Under the wrist of a palletizing robot hangs the reducer that turns the gripper, and one piece between wrist and reducer must carry it, centre the servo above it and let grease in from outside. Heights count up from the reducer's flange, 222 mm across, with a 180 mm pilot 5 high and sixteen M8 screws on a 202 mm circle that pass on into the wrist's floor; that floor lies at 24 and has a 176 mm bore, and the servo (130 square, 110 pilot, four M8 screws on 145) sits at 32. The piece bears 200 kg, 1.5 kN m of twist and 0.8 kN m of tilt, every kilogram here loads the whole arm, and 200 are made a year.

Weight counts at the end of the arm. In 6061-T6 the adapter comes to about 2 kg, where steel would be about 5.5. The twist is no problem: 1,500 / (0.101 × 16) gives 0.93 kN of friction at each M8 screw.

It is a turned ring, 222 mm across and 24 thick, with a spigot 8 high that enters the wrist and carries the servo's face. Servo and reducer must share an axis, so both are centred on this piece: a 180 mm recess below, 6 deep, and a 110 mm bore right through. The spigot has 0.2 mm of play in the wrist, because nothing depends on that fit.

The servo's threads are 16 deep and their holes end 6 mm above the recess, so they stay closed to the grease. An M6 port runs in from the rim, 15 mm up and midway between two screws, and opens into the bore above the reducer.

CAD program (CadQuery, mm):

```python
"""Wrist adapter."""

import cadquery as cq

PITCH = {3: 0.5, 4: 0.7, 5: 0.8, 6: 1, 8: 1.25, 10: 1.5, 12: 1.75, 16: 2, 20: 2.5}
TAP_DRILL = {3: 2.5, 4: 3.3, 5: 4.2, 6: 5, 8: 6.8, 10: 8.5, 12: 10.2, 16: 14, 20: 17.5}
CLEAR = {3: 3.4, 4: 4.5, 5: 5.5, 6: 6.6, 8: 9, 10: 11, 12: 13.5, 16: 17.5, 20: 22}
PORT_THREAD = 10
LEAD = 0.8  # lead-in chamfers

WRIST_MOTOR = dict(pilot=110, circle=145)
WRIST_ADAPTER_D, WRIST_ADAPTER_T, WRIST_SPIGOT_D, WRIST_SPIGOT_H = 222, 24, 176, 8
WRIST_SPIGOT_PLAY = 0.2  # in the housing only: motor and reducer are both centred on the adapter
WRIST_CASE_PILOT_D = 180
WRIST_PORT_Z = 15


def port(d, pitch, depth):
    """The room of a grease port, inwards from the rim at +Y: a short thread, and its drill's hole right through."""
    rim = cq.Workplane("XZ", origin=(0, WRIST_ADAPTER_D / 2, WRIST_PORT_Z))
    return rim.circle(d / 2).extrude(PORT_THREAD).union(rim.circle((d - pitch) / 2).extrude(depth))


top = WRIST_ADAPTER_T + WRIST_SPIGOT_H
adapter = (
    cq.Workplane("XY")
    .circle(WRIST_ADAPTER_D / 2)
    .extrude(WRIST_ADAPTER_T)
    .union(cq.Workplane("XY").circle((WRIST_SPIGOT_D - WRIST_SPIGOT_PLAY) / 2).extrude(top))
    .cut(cq.Workplane("XY").circle(WRIST_CASE_PILOT_D / 2).extrude(6))
    .faces(">Z")
    .workplane()
    .hole(WRIST_MOTOR["pilot"])
)

# lead-ins of the spigot and both pilots
adapter = adapter.faces(">Z").edges().chamfer(LEAD)
adapter = adapter.faces("<Z").edges(cq.selectors.RadiusNthSelector(0)).chamfer(LEAD)

# case screws, then the motor's tapped holes, drilled three pitches deeper than the thread
adapter = (
    adapter.faces(">Z")
    .workplane()
    .polarArray(101, 11.25, 360, 16)
    .hole(CLEAR[8])
    .faces(">Z")
    .workplane()
    .polarArray(WRIST_MOTOR["circle"] / 2, 45, 360, 4)
    .cboreHole(TAP_DRILL[8], 8, 16, 16 + 3 * PITCH[8])
)

adapter = adapter.cut(port(6, PITCH[6], (WRIST_ADAPTER_D - WRIST_MOTOR["pilot"]) / 2 + 1))

result = adapter
```
